The spray chamber of a small etching machine has a hollow lid, through which fumes are drawn off. This part is the lid's upper skin and carries its handle.

Requirements, measured from the lid's front left corner:

- Close a PVC box 257 mm wide and 285 mm deep outside. Its left and right walls are 8 mm thick, its front and rear walls 5 mm.
- Carry a bow handle with two M6 threads, 128.5 mm from the left and 92.5 and 217.5 mm from the front. Its screws come from below.
- Lift the lid, which weighs 17 N, out of two ball catches that hold with about 10 N each.
- Fit between fume hoods 258 mm apart, and end before an exhaust box 286 mm from the front.
- Let the operator look down at the board.
- Withstand ferric chloride mist at 40 °C.
- 60 a year.

The operator has to see through this skin, and it must bond to a PVC box in ferric chloride mist. Clear rigid PVC does both, and 40 °C is well below the 60 °C at which it becomes unsafe to use. The part is a flat plate, routed from 5 mm sheet.

It measures 257 x 285 mm and so covers the top edges of all four walls, which gives the cement a seam all round. That leaves 0.5 mm to each hood and 1 mm to the exhaust box.

The only openings are two 6.6 mm holes for the handle's M6 screws, since any other hole would let air into the fume passage.

The pull on the handle is 17 + 2 × 10 = 37 N. Suppose only a strip as wide as 150 mm carried it over the 241 mm between the side walls: 37 × 241 / 4, divided by (150 − 13) × 5² / 6, gives 3.9 MPa. That is little for PVC.

CAD program (OpenSCAD, mm):

```openscad
// Lid top.

$fn = 96;

wall = 10;  // rigid PVC sheet
pane = 8;
thin = 5;
gap = 1;  // before and behind the lid
play = 0.5;  // on each side of the lid
clearance_m6 = 6.6;
chamber_l = 278;
spray_l = chamber_l - 2 * wall;
path_y = 164;
plenum_y = 295;
lid_y0 = pane + gap;
lid_w = spray_l - 2 * play;
lid_d = plenum_y - pane - 2 * gap;
handle_pitch = 125;
eps = 0.01;

function row(middle, pitch, count) =
    [for (k = [0 : count - 1]) middle + (k - (count - 1) / 2) * pitch];

// A rectangle of sheet from its corner, with holes [diameter, u, v].
module plate(length, width, thickness, drilled = []) {
    difference() {
        cube([length, width, thickness]);
        for (h = drilled)
            translate([h[1], h[2], -eps])
                cylinder(d = h[0], h = thickness + 2 * eps);
    }
}

plate(lid_w, lid_d, thin,
      [for (v = row(path_y - lid_y0, handle_pitch, 2)) [clearance_m6, lid_w / 2, v]]);
```
